Piston for a double-acting air cylinder, honed to 38.15 mm, 7 bar either way. It must carry these bought parts, sizes in mm:

- two U-cups, 25.4 x 38.1 x 6.35, stretched on by hand
- a split wear band, 34.9 x 38.05 x 6.35
- a split magnet ring, 31 x 37.4 x 4.8, for switches outside

From the front comes a 12.65 mm rod, tapped 1/4-28 by 13.5 deep at its end. It is held by a 1/4-28 x 1 in socket screw with a 9.5 mm head, and sealed by a 12.5 x 1.5 O-ring. A urethane pad, 29.5 mm across, lies against the front face and presses on it with up to 3.5 kN at the end of travel; the rod then pulls forward with 2.7 kN. The rear face meets nothing in normal use, but no screw head may stand proud. Length up to 42 mm. We build 600 cylinders a year.

The grooves and the rod's socket must share one axis, so the piston is turned from 6061 bar with lands, grooves and socket cut in one chucking.

The cups sit back to back at the ends, in grooves 7.14 mm wide, with wear band and magnet between them. Lands of 2.5 mm separate the grooves, which brings the length to 38.4 mm. The end lands are only 30.5 mm across, so a 25.4 mm cup can be stretched over them. The other lands are 37.85 mm, inside the wear band's 38.05, so the metal stays off the bore.

The rod bottoms in a 12.70 mm socket, 12.5 mm deep, with the O-ring's groove halfway down. The screw's head sits in a counterbore 11 mm deep at the rear. Its thread reaches 10.5 mm into the rod, and 14.9 mm of solid metal lies between head and rod. The front face is 29.5 mm across inside its chamfer and backs the pad out to its rim.

CAD program (build123d, mm):

```python
"""Piston. Grooved for two cups, the wear band, the magnet and the rod's O-ring; z runs from its rear face."""

import math
from build123d import *

LEAD_IN = 0.5
SEAL_LEAD = LEAD_IN / math.tan(math.radians(30))  # length of the 30 degree lead-in that a seal passes
CLEAR_1_4 = 6.75
ROD_D = 12.7
ROD_PLAY = 0.05  # running clearance in the fitted bushing, taken off the rod
ROD_CHROMED_D = ROD_D - ROD_PLAY
PISTON_D, PISTON_LAND = 37.85, 2.5
PISTON_LIP_D = 30.5  # the cups are stretched over these end lands
CUP_ID = 25.4
CUP_GROOVE_W = 7.14
MAGNET_ID = 31
MAGNET_GROOVE_W = 5
BAND_ID = 34.9
BAND_GROOVE_W = 6.6
SOCKET_D, SOCKET_DEPTH = ROD_CHROMED_D + 0.05, 12.5
SOCKET_GROOVE_D, SOCKET_GROOVE_W = 15.1, 2
PISTON_CBORE, PISTON_CBORE_DEPTH = 11, 11
REAR_CUP_Z = PISTON_LAND
BAND_Z = REAR_CUP_Z + CUP_GROOVE_W + PISTON_LAND
MAGNET_Z = BAND_Z + BAND_GROOVE_W + PISTON_LAND
FRONT_CUP_Z = MAGNET_Z + MAGNET_GROOVE_W + PISTON_LAND
PISTON_L = FRONT_CUP_Z + CUP_GROOVE_W + PISTON_LAND
SOCKET_Z = PISTON_L - SOCKET_DEPTH
SOCKET_GROOVE_Z = SOCKET_Z + (SOCKET_DEPTH - SOCKET_GROOVE_W) / 2
PISTON_GROOVES = [(CUP_ID, REAR_CUP_Z, CUP_GROOVE_W), (BAND_ID, BAND_Z, BAND_GROOVE_W), (MAGNET_ID, MAGNET_Z, MAGNET_GROOVE_W), (CUP_ID, FRONT_CUP_Z, CUP_GROOVE_W)]
ABOVE = (Align.CENTER, Align.CENTER, Align.MIN)
BELOW = (Align.CENTER, Align.CENTER, Align.MAX)


def half_section(corners):
    """Sketch of a round shape, from its (diameter, z) corners."""
    with BuildSketch(Plane.XZ) as section:
        with BuildLine():
            Polyline(*[(d / 2, z) for d, z in corners], close=True)
        make_face()
    return section.sketch


def ring_section(inner, outer, z, width):
    return half_section([(inner, z), (outer, z), (outer, z + width), (inner, z + width)])


with BuildPart() as piston:
    Cylinder(PISTON_LIP_D / 2, PISTON_L, align=ABOVE)
    with Locations((0, 0, PISTON_LAND)):
        Cylinder(PISTON_D / 2, PISTON_L - 2 * PISTON_LAND, align=ABOVE)
    Cylinder(PISTON_CBORE / 2, PISTON_CBORE_DEPTH, align=ABOVE, mode=Mode.SUBTRACT)
    rims = piston.edges().filter_by(GeomType.CIRCLE).group_by(Axis.Z)
    chamfer(rims[0] + rims[-1], LEAD_IN)
    with Locations((0, 0, PISTON_L)):
        CounterBoreHole(CLEAR_1_4 / 2, SOCKET_D / 2, SOCKET_DEPTH)
        Cone(SOCKET_D / 2, SOCKET_D / 2 + LEAD_IN, SEAL_LEAD, align=BELOW, mode=Mode.SUBTRACT)
    revolve(ring_section(ROD_CHROMED_D, SOCKET_GROOVE_D, SOCKET_GROOVE_Z, SOCKET_GROOVE_W), Axis.Z, mode=Mode.SUBTRACT)
    for floor, z, width in PISTON_GROOVES:
        revolve(ring_section(floor, PISTON_D, z, width), Axis.Z, mode=Mode.SUBTRACT)

result = piston.part
```
